The upper tube of a pool cleaner can rub on ladder rungs and similar edges. A small guard on its outer side should take the rubbing.

- The tube is ASA, 32 mm outside with a 2 mm wall, straight and smooth.
- The guard stands on the tube's outermost line and keeps a rung at least 5 mm off the tube there.
- Edges slide over it along the tube in both directions and must not catch.
- It has 215 mm of bare tube to sit on, and must not pierce or weaken the tube.
- Sun and chlorinated water.
- 20,000 a year, as cheap as can be.

Edges slide along the tube, so the guard is a spindle lying that way, 32 mm long before the tube trims its ends. It has no step at either end to catch a rung. Its crown stands 6.5 mm above the tube.

Underneath, a saddle of 16.1 mm radius fits the 16 mm tube with 0.1 mm for cement. ASA on ASA fuses with solvent, so the tube needs no hole.

Solid, the crown would be 6.4 mm thick and would sink as it cooled. The button is therefore hollow with a wall of about 2.3 mm. One core forms both the saddle and the hollow, which keeps the injection mould to two simple halves.

CAD program (build123d, mm):

```python
"""Wear button. A hollow blister that saddles the upper tube, which lies along x."""

from build123d import *

WALL = 2.3  # of the rigid mouldings
GLUE = 0.1  # bond line of a solvent-cemented joint
TUBE_D = 32
TUBE_R = TUBE_D / 2
BUTTON_L = 32
BUTTON_R = 9
BUTTON_H = 6.5


def level(z):
    return Plane.XY.offset(z)


def spindle(less):
    with BuildPart() as part:
        with BuildSketch(level(TUBE_R + BUTTON_H - BUTTON_R)):
            with BuildLine():
                arc = ThreePointArc((less * 1.5 - BUTTON_L / 2, 0), (0, BUTTON_R - less), (BUTTON_L / 2 - less * 1.5, 0))
                Line(arc @ 1, arc @ 0)
            make_face()
        revolve(axis=Axis((0, 0, TUBE_R + BUTTON_H - BUTTON_R), (1, 0, 0)))
    return part.part


with BuildPart() as part:
    add(spindle(0))
    add(spindle(WALL), mode=Mode.SUBTRACT)
    Cylinder(TUBE_R + GLUE, 2 * BUTTON_L, rotation=(0, 90, 0), mode=Mode.SUBTRACT)

result = part.part
```
